- Backbone of a linear axis, 120 wide, 2,700 long; 400 a year. Datum: drive end (x), middle (y), machine bed (z); mm.
- Bed: M6 screws from below, y ±36, every 200 from x 150; 6 mm dowels at x 250 and 2,450, y +36.
- Two rails 15 wide at y ±36, z 24.5; 44 M4 screws each, every 60 from x 15. Their blocks pass 4.5 higher, out to y ±53.
- End plates: M5 at (y ±24, z 17) and (±13, 6); 4 mm dowels at (±55.5, 20.5).
- Idler block: M5 at x 2,627 and 2,678, y ±36; 4 mm dowels at x 2,652.5.
- Returning belt: 20 wide, z 17 to 25.
- Sides: sliding M3 square nuts at z 32, M4 at 9.75; on +y, the connector plate's M4 screws at x 12 and 24, z 20.5, which also earth the base: their threads stay bare.
- Carriage passes above z 48.5, and in the middle (y ±19) above z 30.
- Loads: 30 kg moving; belt pull 1,344 N lengthwise; in a crash at 1 m/s, 6 kN lengthwise and outward at z 39.5, from a buffer on the drive end plate or on the idler block.

Every cross-section is the same and 400 bases use 1,080 m a year, so I extrude it in 6063-T6. The profile then gives the belt channel, the side slots and the M5 screw ports without milling.

An extrusion is not straight enough for rails. The rail seats, soles and ends get 0.4 mm of stock and are ground. The seats are lands about 15 mm wide, with the deck between them 0.5 mm lower, which keeps the grinding short.

On the +y side a ground shoulder, 3 mm high, locates one rail; the blocks pass 1.5 mm above it. The other side's shoulder stands 0.5 mm clear, so that rail can be aligned to the first.

The deck is 3 mm thick outside the rails, the floor 2.5 mm between the soles. Solid bosses under the rails take the M4 threads from above and the M6 from below. Between them the section is hollow, and the webs and side walls carry the load down to the bed. The side walls end at z 47, 1.5 mm under the carriage.

The model, in CadQuery:

```python
"""Base."""

import math
import cadquery as cq

DOWN = (0, 0, -1)
AHEAD = (1, 0, 0)
SIDES = (-1, 1)
PITCH = {3: 0.5, 4: 0.7, 5: 0.8, 6: 1.0}
CORE = {3: 2.5, 4: 3.3, 5: 4.2, 6: 5.0}  # tap drills
RUN_OUT = 2.5  # pitches of drilled hole under a blind thread
LEAD_IN = 0.3
DOWEL, DOWEL_L = 4, 12  # ISO 2338
DOWEL_DEEP = DOWEL_L / 2 + 1
STROKE = 2450
OVERRUN = 5  # from each end of the stroke to its buffer
HOME = 80  # middle of the carriage at the start of the stroke
BASE_L, BASE_W = 2700, 120
HALF = BASE_W / 2
DECK = 24.5
SEAT_W, SOLE_W, RECESS = 16, 6, 0.5  # only narrow lands are finished: a seat and a sole at each rail, and a sole at each edge
LEDGE_Z, WALL_Z = 39, 47
WALL_IN, WALL_OUT = 54, 56.7
LOW_SLOT = dict(z=9.75, mouth=4.5, lip=2, room=7.5, deep=5)  # for DIN 562 M4 square nuts
HIGH_SLOT = dict(z=32, mouth=4, lip=1.8, room=6, deep=4.5)  # for DIN 562 M3 square nuts
TRIM_Z, TRIM_W, TRIM_DEEP = 16.3, 2, 1  # small groove above the lower slot
LINE_DEEP = 0.5  # fine vee at deck height
FLOOR_T, DECK_T, WEB_T, SLOT_BACK = 3, 3, 2.5, 2  # walls; the floor's counts from the soles
CHANNEL = 17  # half width of the belt's return channel
BOSS_W, BOSS_H = 10, 9  # lands for the rail and mounting threads
PORTS = [(24, 17), (13, 6)]  # M5 screw ports, y and z
PORT_BOSS, PORT_SLIT, PORT_DEEP = 4.3, 2.1, 15
END_DOWEL = (55.5, 20.5)  # y and z
SHOULDER_W, SHOULDER_H, SHOULDER_PLAY = 3, 3, 0.5  # the left rail bears on its shoulder, the right one is aligned to it
SEAT_RELIEF, SEAT_UNDERCUT = (2, 1.4, 0.5), 0.5  # the groove at each shoulder's root: width, height, radius; how far it runs under the shoulder
DIE_R, CHAMBER_R = 0.4, 1
MOUNT_PITCH, MOUNT_COUNT, MOUNT_DOWEL = 200, 13, 6  # two rows of M6 and two H7 dowel holes underneath
RAIL_Y = 36
RAIL_W = 15
RAIL_START, RAIL_L, RAIL_PITCH, RAIL_HOLES = 1, 2608, 60, 44
CARRIAGE_L = 132
NOTCH_DEEP = 6
BUFFER_L = HOME - CARRIAGE_L / 2 + NOTCH_DEEP - OVERRUN
GUARD_T = 8
IDLER_BLOCK_X = HOME + STROKE + OVERRUN + CARRIAGE_L / 2 - NOTCH_DEEP + BUFFER_L + GUARD_T
IDLER_BLOCK_L = 69
IDLER_SCREWS_X = (9, 60)
PANEL_SCREWS, PANEL_THREAD = [(x, END_DOWEL[1]) for x in (12, 24)], 10  # bare threads in the base, which earth it through the connector plate
RAIL_SCREWS = [(RAIL_START + RAIL_L / 2 + (k - (RAIL_HOLES - 1) / 2) * RAIL_PITCH, s * RAIL_Y) for s in SIDES for k in range(RAIL_HOLES)]
MOUNT_HOLES = [(BASE_L / 2 + (k - (MOUNT_COUNT - 1) / 2) * MOUNT_PITCH, s * RAIL_Y) for s in SIDES for k in range(MOUNT_COUNT)]
MOUNT_DOWELS = [(BASE_L / 2 + s * (MOUNT_COUNT - 2) / 2 * MOUNT_PITCH, RAIL_Y) for s in SIDES]
END_SCREWS = [(s * y, z) for y, z in PORTS for s in SIDES]
END_DOWELS = [(s * END_DOWEL[0], END_DOWEL[1]) for s in SIDES]
IDLER_SCREWS = [(x, s * RAIL_Y) for x in IDLER_SCREWS_X for s in SIDES]  # x from the block's front
IDLER_DOWELS = [(IDLER_BLOCK_L / 2, s * RAIL_Y) for s in SIDES]


def reamed(holes, d, depth):
    """Dowel holes with a lead-in, at the points on the stack."""
    return holes.cskHole(d, d + 2 * LEAD_IN, 90, depth)


def mirrored(half):
    """A whole outline from the half that starts and ends on its middle line."""
    return half[1:-1] + [(-y, z) for y, z in half[-2:0:-1]]


def corners(wire, points):
    """The wire's vertices at these points, on both sides of its middle line."""
    return [v for v in wire.Vertices() if any(math.hypot(abs(v.X) - y, v.Y - z) < 0.01 for y, z in points)]


def t_slot(z, mouth, lip, room, deep):
    below = [(HALF, -mouth / 2), (HALF - lip, -mouth / 2), (HALF - lip, -room / 2), (HALF - deep, -room / 2)]
    return [(y, z + h) for y, h in below] + [(y, z - h) for y, h in below[::-1]]


def base_section():
    (high_y, high_z), (low_y, low_z) = PORTS
    shoulder, web = RAIL_Y + RAIL_W / 2, CHANNEL + WEB_T
    boss_in, boss_out, back = RAIL_Y - BOSS_W / 2, RAIL_Y + BOSS_W / 2, HALF - LOW_SLOT["deep"] - SLOT_BACK
    slots = t_slot(**LOW_SLOT), t_slot(**HIGH_SLOT)
    trim = [(HALF, TRIM_Z - TRIM_W / 2), (HALF - TRIM_DEEP, TRIM_Z - TRIM_W / 2), (HALF - TRIM_DEEP, TRIM_Z + TRIM_W / 2), (HALF, TRIM_Z + TRIM_W / 2)]
    line = [(HALF, DECK - LINE_DEEP), (HALF - LINE_DEEP, DECK), (HALF, DECK + LINE_DEEP)]
    wall = [(HALF, LEDGE_Z), (WALL_OUT, LEDGE_Z), (WALL_OUT, WALL_Z), (WALL_IN, WALL_Z), (WALL_IN, DECK)]
    ridge = [(shoulder + SHOULDER_W, DECK), (shoulder + SHOULDER_W, DECK + SHOULDER_H), (shoulder, DECK + SHOULDER_H), (shoulder, DECK)]
    seat = [(shoulder - SEAT_W, DECK), (shoulder - SEAT_W, DECK - RECESS)]
    channel = [(CHANNEL, DECK - RECESS), (CHANNEL, low_z + PORT_BOSS), (low_y - PORT_BOSS, low_z + PORT_BOSS), (low_y - PORT_BOSS, FLOOR_T)]
    chamber = [(web, FLOOR_T), (boss_in, FLOOR_T), (boss_in, BOSS_H), (boss_out, BOSS_H), (boss_out, FLOOR_T), (back, FLOOR_T), (back, DECK - BOSS_H - 1),
               (END_DOWEL[0] - DOWEL, DECK - BOSS_H + 1), (END_DOWEL[0] - DOWEL, DECK - DECK_T), (boss_out, DECK - DECK_T), (boss_out, DECK - BOSS_H),
               (high_y + PORT_BOSS, DECK - BOSS_H), (high_y + PORT_BOSS, high_z - PORT_BOSS), (web, high_z - PORT_BOSS)]
    sole_in, sole_out, edge = RAIL_Y - SEAT_W / 2, RAIL_Y + SEAT_W / 2, HALF - SOLE_W
    soles = [(sole_in, RECESS), (sole_in, 0), (sole_out, 0), (sole_out, RECESS), (edge, RECESS), (edge, 0), (HALF - RECESS, 0), (HALF, RECESS)]

    outline = cq.Wire.makePolygon(
        mirrored([(0, RECESS), *soles, *slots[0], *trim, *line, *slots[1], *wall, *ridge, *seat, *channel, (0, FLOOR_T)]), close=True
    )
    outline = outline.fillet2D(DIE_R, corners(outline, [*wall, *ridge[:2]]))
    outline = outline.fillet2D(CHAMBER_R, corners(outline, channel))
    section = cq.Sketch().face(outline)
    for s in SIDES:
        room = cq.Wire.makePolygon([(s * y, z) for y, z in chamber], close=True)
        section = section.face(room.fillet2D(CHAMBER_R, room.Vertices()), mode="s")

    root = shoulder + SEAT_UNDERCUT - SEAT_RELIEF[0] / 2
    relief_w, relief_h, relief_r = SEAT_RELIEF
    relief = cq.Sketch().rect(relief_w, relief_h).vertices().fillet(relief_r)
    return (
        section
        .push(END_SCREWS)
        .circle(CORE[5] / 2, mode="s")
        .reset()
        .push([(s * y, z + way * PORT_BOSS / 2) for (y, z), way in zip(PORTS, SIDES) for s in SIDES])
        .rect(PORT_SLIT, PORT_BOSS + 0.2, mode="s")
        .reset()
        .push([(-shoulder - SHOULDER_PLAY / 2, DECK + SHOULDER_H / 2)])
        .rect(SHOULDER_PLAY, SHOULDER_H, mode="s")
        .reset()
        .push([(root, DECK), (-root - SHOULDER_PLAY, DECK)])
        .face(relief, mode="s")
        .reset()
    )


base = cq.Workplane("YZ").placeSketch(base_section()).extrude(BASE_L)

# rail and idler block, from the deck
base = base.copyWorkplane(cq.Workplane("XY", origin=(0, 0, DECK))).pushPoints(RAIL_SCREWS).hole(4, BOSS_H)
idler_seat = cq.Workplane("XY", origin=(IDLER_BLOCK_X, 0, DECK))
base = base.copyWorkplane(idler_seat).pushPoints(IDLER_SCREWS).hole(5, BOSS_H)
base = reamed(base.copyWorkplane(idler_seat).pushPoints(IDLER_DOWELS), DOWEL, DOWEL_DEEP)

# mounting holes, from below, where y runs the other way
underside = cq.Workplane(cq.Plane((0, 0, 0), AHEAD, DOWN))
base = base.copyWorkplane(underside).pushPoints([(x, -y) for x, y in MOUNT_HOLES]).hole(6, BOSS_H)
base = reamed(base.copyWorkplane(underside).pushPoints([(x, -y) for x, y in MOUNT_DOWELS]), MOUNT_DOWEL, BOSS_H)

# both ends
for x, s in ((0, -1), (BASE_L, 1)):
    end = cq.Workplane(cq.Plane((x, 0, 0), (0, s, 0), (s, 0, 0)))
    base = base.copyWorkplane(end).pushPoints(END_SCREWS).hole(5, PORT_DEEP)
    base = reamed(base.copyWorkplane(end).pushPoints(END_DOWELS), DOWEL, DOWEL_DEEP)

# blind threads with their run-out, in the left side
left = cq.Workplane("XZ", origin=(0, HALF, 0))
for d, depth in ((4, PANEL_THREAD), (CORE[4], PANEL_THREAD + RUN_OUT * PITCH[4])):
    base = base.copyWorkplane(left).pushPoints(PANEL_SCREWS).circle(d / 2).cutBlind(depth)

result = base
```
